After a fitter has set the end stop of an air cylinder, this nut has to jam it. An M16 × 1 stud stands 5.2 to 6.8 mm out of a flat scale ring of 49 mm diameter, depending on the setting, and the nut pulls the stud outward while it presses the ring onto the housing; a second stud with the same nut is 52 mm away. The place is splashed with water, the nut may stand out 15 mm, and 1,200 are wanted a year.

Water and a stud of varying height both ask for a closed nut. The thread is 8.5 mm deep, so the stud never bottoms even at 6.8 mm, and 3 mm of metal closes the end.

The flange is 49 mm across, the same as the scale ring, and 4.5 mm thick. It presses on the whole ring and still leaves 3 mm to its neighbour. Above it is a hexagon of 30 mm across flats and 4.5 mm high, with its corners turned to 34 mm. From the nut's centre to the next hexagon's corner there are 35 mm for the spanner's jaw. A low dome finishes it at 13.5 mm.

I turn it from 6061-T6 bar and mill the six flats. Anodising protects it from the water.

CAD program (build123d, mm):

```python
"""Lock cap."""

import math
from collections import namedtuple
from build123d import *

PZ = (0, 0, 1)
EDGE = 0.4
Drill = namedtuple("Drill", "d depth tap tap_depth", defaults=(0, 0))  # depth: of the full diameter
CAP_D = 49
STUD_D = 16
LOCK_FLANGE, LOCK_HEX, LOCK_HEX_END, LOCK_DOME_D, LOCK_H, LOCK_DOME_R, LOCK_BLEND = 4.5, 30, 9, 28, 13.5, 60, 1.2
LOCK_HOLE = Drill(15, 10.5, STUD_D, 8.5)


def aim(at, z, x=None):
    """The place whose z axis points along z."""
    return Plane(origin=at, x_dir=x, z_dir=z).location


def half_section(points):
    """A face in XZ from (r, z) corners; a third number is the radius of the arc that leads to that corner, positive if it turns left."""
    with BuildSketch(Plane.XZ) as sketch:
        with BuildLine():
            for a, b in zip(points, points[1:] + points[:1]):
                if len(b) > 2:
                    RadiusArc(a[:2], b[:2], -b[2])
                elif math.dist(a[:2], b) > 1e-6:
                    Line(a[:2], b)
        make_face()
    return sketch.sketch


def steps(z, rows, edge=EDGE):
    """The outline of a shaft that starts at z; each row is a diameter, where it ends, and its own chamfer if it has one. Outer corners are broken."""
    sizes, points = [0, *(row[0] for row in rows), 0], []
    for k, (d, end, *own) in enumerate(rows):
        c = own[0] if own else edge
        points += [(d / 2 - c, z), (d / 2, z + c)] if sizes[k] < d - 2 * c else [(d / 2, z)]
        points += [(d / 2, end - c), (d / 2 - c, end)] if sizes[k + 2] < d - 2 * c else [(d / 2, end)]
        z = end
    return points


def turned(outline):
    """The solid of an outline that runs from one end of the axis to the other."""
    return Solid.revolve(half_section([(0, outline[0][1]), *outline, (0, outline[-1][1])]).face(), 360, Axis.Z)


def cut(tool, places, along=PZ):
    """Takes the tool out of the piece that is being built, at each place, with its z axis along the way given."""
    with Locations(*[aim(at, along) for at in places]):
        add(tool, mode=Mode.SUBTRACT)


def seat(d, depth, edge=EDGE):
    """A flat-bottomed bore with its lead-in."""
    return turned([(d / 2 + edge, 0), (d / 2, edge), (d / 2, depth)] if edge else [(d / 2, 0), (d / 2, depth)])


def blend(rim_r, top, dome_r, radius):
    """The corners from a cylinder of rim_r, round an edge of that radius, onto a dome whose pole is at top."""
    angle = math.asin((rim_r - radius) / (dome_r - radius))
    centre = top - dome_r
    return [(rim_r, centre + (dome_r - radius) * math.cos(angle)), (dome_r * math.sin(angle), centre + dome_r * math.cos(angle), radius), (0, top, dome_r)]


LOCK_CORNERS_D = 34
LOCK_OUTLINE = steps(0, [(CAP_D, LOCK_FLANGE), (LOCK_CORNERS_D, LOCK_HEX_END)]) + [(LOCK_DOME_D / 2, LOCK_HEX_END), *blend(LOCK_DOME_D / 2, LOCK_H, LOCK_DOME_R, LOCK_BLEND)]

with BuildPart() as cap:
    add(turned(LOCK_OUTLINE))
    with BuildSketch(Plane.XY.offset(LOCK_FLANGE)):
        Circle(CAP_D / 2)
        RegularPolygon(LOCK_HEX / 2, 6, major_radius=False, mode=Mode.SUBTRACT)
    extrude(amount=LOCK_H, mode=Mode.SUBTRACT)
    cut(seat(LOCK_HOLE.d, LOCK_HOLE.depth, 0), [(0, 0, 0)])
    cut(seat(LOCK_HOLE.tap, LOCK_HOLE.tap_depth, 0), [(0, 0, 0)])

result = cap.part
```
